Job: the large gear of the robot's first axis. It takes the motor's drive into a hollow reducer, and the wiring tube passes through its middle.

The reducer's input ends in a flat face 100 mm across, with a spigot 68 mm across and 5 mm high and six M5 threads, 12 mm deep, on an 85 mm circle. Take that face as zero. The motor's pinion has 22 hardened teeth of module 1.5, stands 90 mm from the axis and covers heights from –1 to 17 mm. The ratio of this pair is to be 98 to 22. The casting leaves a room 164 mm across and 22 mm high.

Peak torque at the wheel is 38 N m, and it turns at up to 780 rpm in oil. Build 800 a year.

Ninety-eight teeth of module 1.5 give a tip circle of 150 mm, which leaves 7 mm all round in the casting. The teeth are 16 mm wide and lie wholly inside the pinion's 18 mm, so small errors in height do not cost contact.

The tooth force is modest: 38 / 0.0735 = about 520 N. The speed and the hard pinion matter more, so I use 16MnCr5, turned, hobbed and carburised. The hob takes 0.06 mm off each tooth for backlash.

A 68 mm bore centres the wheel on the reducer's spigot, and six screws hold it. On the upper side I turn a recess 104 mm across, down to a web 10 mm thick. M5 heads are 5 mm high, so they end 1 mm below the rim and nothing stands up into the room. The rim stays nearly 20 mm thick under the teeth.

The model, in FreeCAD:

```python
"""Centre wheel."""

import math
import FreeCAD as App
import Part
from FreeCAD import Vector

CLEAR = {3: 3.4, 4: 4.5, 5: 5.5, 6: 6.6, 8: 9, 10: 11, 16: 18}


def polar(r, angle):
    return Vector(r * math.cos(math.radians(angle)), r * math.sin(math.radians(angle)), 0)


def circle_of(count, d, first=0):
    return [polar(d / 2, first + 360 * k / count) for k in range(count)]


BACKLASH = 0.06
MODULE, TEETH, START, END = 1.5, 98, 0, 16
CENTRE_WHEEL = [(68, 0, 0.5), (150, 0, 0.5), (150, 16, 0.5), (104, 16, 0.5), (104, 10), (68, 10)]
CENTRE_WHEEL_HOLES = circle_of(6, 85)


def chamfered(profile):
    """A profile's corners, with each chamfer as two."""
    corners = []
    for before, here, after in zip(profile[-1:] + profile, profile, profile[1:] + profile[:1]):
        if len(here) == 2:
            corners.append(here)
            continue
        for other in (before, after):
            share = here[2] / math.hypot((other[0] - here[0]) / 2, other[1] - here[1])
            corners.append((here[0] + (other[0] - here[0]) * share, here[1] + (other[1] - here[1]) * share))
    return corners


def turned(profile):
    """A profile revolved."""
    corners = [Vector(d / 2, 0, w) for d, w in chamfered(profile)]
    section = Part.Face(Part.makePolygon(corners + corners[:1]))
    return section.revolve(Vector(0, 0, 0), Vector(0, 0, 1), 360)


def tooth_outline(m, z, tip=1.2, backlash=BACKLASH):
    """Involute teeth of 20 degrees, the first on +x; tip: the addendum in modules."""
    pitch, pressure = m * z / 2, math.radians(20)
    base, root, top = pitch * math.cos(pressure), pitch - 1.25 * m, pitch + tip * m

    def half(r):
        angle = math.acos(base / r)
        return math.degrees((math.pi * m / 2 - backlash) / (2 * pitch) + math.tan(pressure) - pressure - math.tan(angle) + angle)

    radii = (root, (root + top) / 2, top)
    edges = []
    for k in range(z):
        middle, following = 360 * k / z, 360 * (k + 1) / z
        rising = [polar(r, middle - half(r)) for r in radii]
        falling = [polar(r, middle + half(r)) for r in reversed(radii)]
        edges.append(Part.Arc(*rising).toShape())
        edges.append(Part.LineSegment(rising[-1], falling[0]).toShape())
        edges.append(Part.Arc(*falling).toShape())
        edges.append(Part.LineSegment(falling[-1], polar(root, following - half(root))).toShape())
    return Part.Face(Part.Wire(edges))


# The blank's seam lies in a gap between two teeth
blank = turned(CENTRE_WHEEL)
blank.rotate(Vector(0, 0, 0), Vector(0, 0, 1), 180 / TEETH)

# wheel screws
holes = [Part.makeCylinder(CLEAR[5] / 2, 12, spot + Vector(0, 0, -1)) for spot in CENTRE_WHEEL_HOLES]
blank = blank.cut(holes)

teeth = tooth_outline(MODULE, TEETH)
teeth.translate(Vector(0, 0, START - 1))
result = blank.common(teeth.extrude(Vector(0, 0, END - START + 2)))
Part.show(result)
```
